This hub carries three bristle tufts that sweep dirt from the edges of a room toward a cleaning robot's mouth. Heights are from the floor, radii from the upright drive shaft.

The shaft ends in a 5.2 mm square with 0.8 mm corners, from 9.4 down to 6.2 mm, and its end is bored for a 2.2 mm screw with a head 4.2 mm wide and 1.8 mm high. The robot's underside is at 10 mm. Tufts are bought: 5 mm wide, 2.2 mm thick at the root, 55 mm long, to be spaced evenly with their tips at radius 66.

It turns at 130 rpm. When a tuft catches, the drive stalls at 0.3 N m. Expect hair, grit, damp floors and carpet edges. Owners replace it themselves. Yearly need: 200,000.

A square socket takes the torque, so the screw only has to hold the hub up. The socket is 5.36 mm wide at its mouth, loose enough to pull off by hand.

The body is ABS, moulded, from 5 to 9.2 mm above the floor, which leaves 0.8 mm under the robot. Three arms reach out to radius 22. Each has a slot 5 mm wide and 2.6 mm deep, open below, into which a tuft is bonded.

If one tuft catches, 0.3 N m at 66 mm is 4.5 N at its tip. At the arm's root that makes 4.5 × 55 = 248 N mm, or about 7 MPa in a section 7.8 mm wide, so the arms can stay slim.

A ring round the screw reaches down to 3 mm and shields the head, which ends at 3.2 mm. A groove between ring and rim keeps the walls near 1.6 mm.

CAD program (CadQuery, mm):

```python
"""Brush hub."""

import math

import cadquery as cq

DRAFT = 0.6
SMALL_CLEAR_R = 1.25
TUFT_W = 5
TUFT_ANGLES = (0, 120, 240)
SIDE_SQUARE = 5.2
BRUSH_HUB_R, BRUSH_ARM_R, BRUSH_Z = 11, 22, (3, 5, 9.2)


def brush_hub_envelope():
    _, foot, top = BRUSH_Z
    outline = cq.Sketch().rect(TUFT_W + 2.8, BRUSH_ARM_R).vertices().fillet(1)
    arm = (
        cq.Workplane("XY", origin=(0, BRUSH_ARM_R / 2, foot))
        .placeSketch(outline)
        .extrude(top - foot, taper=2)
    )
    body = cq.Workplane("XY", origin=(0, 0, foot)).circle(BRUSH_HUB_R).extrude(top - foot, taper=2)
    for a in TUFT_ANGLES:
        body = body.union(arm.rotate((0, 0, 0), (0, 0, 1), a))
    return body


low, foot, top = BRUSH_Z
hub = brush_hub_envelope()

ring = (
    cq.Workplane("XY", origin=(0, 0, foot))
    .circle(BRUSH_HUB_R - 1.6)
    .circle(4.8)
    .extrude(top - 1.6 - foot)
)
hub = hub.cut(ring)

tuft = (
    cq.Workplane("XY", origin=(0, BRUSH_HUB_R + 0.5, foot))
    .box(TUFT_W, BRUSH_ARM_R + 1 - (BRUSH_HUB_R + 0.5), top - 1.6 - foot, centered=(True, False, False))
)
for a in TUFT_ANGLES:
    hub = hub.cut(tuft.rotate((0, 0, 0), (0, 0, 1), a))

# guards the screw's head
slope = (foot - low) * math.tan(math.radians(2))
guard = (
    cq.Workplane("XZ")
    .polyline([(2.5, foot), (4.2, foot), (4.2 - slope, low), (2.5 + slope, low)])
    .close()
    .revolve(360, (0, 0, 0), (0, 1, 0))
)
hub = hub.union(guard)

square = cq.Sketch().rect(SIDE_SQUARE + 0.16, SIDE_SQUARE + 0.16).vertices().fillet(0.6)
socket = (
    cq.Workplane("XY", origin=(0, 0, top))
    .placeSketch(square)
    .extrude(foot + 1.2 - top, taper=DRAFT)
)
hub = hub.cut(socket)

screw = cq.Workplane("XY", origin=(0, 0, low)).circle(SMALL_CLEAR_R).extrude(top - low)
hub = hub.cut(screw)

result = hub
```
